At the driven end of a roller's vibrating shaft, a removable housing holds the bearing and keeps the oil in; the shaft is drawn out through its seat. Datum is the outer face of a 20 mm frame plate with a 124 mm bore and six M10 threads on a 160 circle. The 45 x 100 x 36 spherical roller bearing lies 14 to 50 mm inside that face, within a tube of 127.7 bore. Outside, the shaft's 40 mm journal takes a 40 x 62 x 10 seal, and a belt pulley's hub begins 17 mm out. The bearing load is 10 kN and turns with the shaft at 4,200 rpm. Oil is splashed about inside. We build 200 a year.

Because the load turns with the shaft, it works round the bearing's outer ring, which would creep in a loose seat. So the seat is bored 0.03 under the ring's 100 mm.

The piece is all diameters about one axis, hence turned from S355 bar. The spigot is 123.88, leaving 12 mm of wall round the bearing and room inside the tube. A shoulder, relieved 3 mm deep inside 88 mm, backs the outer ring only.

The bearing's middle sits 32 inside the plate's face, so the flange sees 10,000 × 0.032 = 320 N m, about 1.3 kN on the worst of six M10 bolts. The flange is 180 across and 12 thick, which ends 5 short of the pulley's hub.

An O-ring groove of 118.4 in the spigot squeezes a 3.55 cord by 21%. The seal's seat opens outward.

CAD program (CadQuery, mm):

```python
"""Exciter housing. z runs outward along the shaft from the machine's middle; the frame plate's outer face lies at z = 285."""

import cadquery as cq

CLEAR = {3: 3.4, 4: 4.5, 5: 5.5, 6: 6.6, 8: 9, 10: 11, 12: 13.5, 16: 17.5}
MILLED_SLIP = 0.12
SEAT_GRIP = 0.03
FRAME_HALF = 285
BOSS_D = 124
EXCITER_BEARING, EXCITER_SEAL, EXCITER_SPAN = (45, 100, 36), (40, 62, 10), 235  # 22309: the shaft bows 0.13 degrees at them, of the 1.5 that they allow
EXCITER_ABUTMENT = (88, 6)
O_RING_Z = 273
O_RING_GROOVE = (118.4, 4.8)
EXCITER_FLANGE_D, EXCITER_FLANGE_T, EXCITER_PCD, EXCITER_BOLTS = 180, 12, 160, 6

bore, seat, face = EXCITER_BEARING[1] - SEAT_GRIP, EXCITER_SPAN + EXCITER_BEARING[2], FRAME_HALF + EXCITER_FLANGE_T
seal, spigot, root = face - EXCITER_SEAL[2], BOSS_D - MILLED_SLIP, O_RING_GROOVE[0]
first, last = O_RING_Z - O_RING_GROOVE[1] / 2, O_RING_Z + O_RING_GROOVE[1] / 2

# Half section about z, from (radius, z), with its chamfers
profile = [
    (bore / 2, EXCITER_SPAN + 1),
    (bore / 2 + 1, EXCITER_SPAN),
    (spigot / 2 - 1, EXCITER_SPAN),
    (spigot / 2, EXCITER_SPAN + 1),
    (spigot / 2, first),
    (root / 2, first),
    (root / 2, last),
    (spigot / 2, last),
    (spigot / 2, FRAME_HALF),
    (EXCITER_FLANGE_D / 2 - 0.5, FRAME_HALF),
    (EXCITER_FLANGE_D / 2, FRAME_HALF + 0.5),
    (EXCITER_FLANGE_D / 2, face - 1),
    (EXCITER_FLANGE_D / 2 - 1, face),
    (EXCITER_SEAL[1] / 2 + 0.8, face),
    (EXCITER_SEAL[1] / 2, face - 0.8),
    (EXCITER_SEAL[1] / 2, seal),
    (52 / 2, seal),
    (52 / 2, seat + 3),
    (EXCITER_ABUTMENT[0] / 2, seat + 3),
    (EXCITER_ABUTMENT[0] / 2, seat),
    (bore / 2, seat),
]

result = (
    cq.Workplane("XZ")
    .polyline(profile)
    .close()
    .revolve(360, (0, 0, 0), (0, 1, 0))
    .copyWorkplane(cq.Workplane("XY", origin=(0, 0, face)))
    .polarArray(EXCITER_PCD / 2, 0, 360, EXCITER_BOLTS)
    .hole(CLEAR[10])
)
```
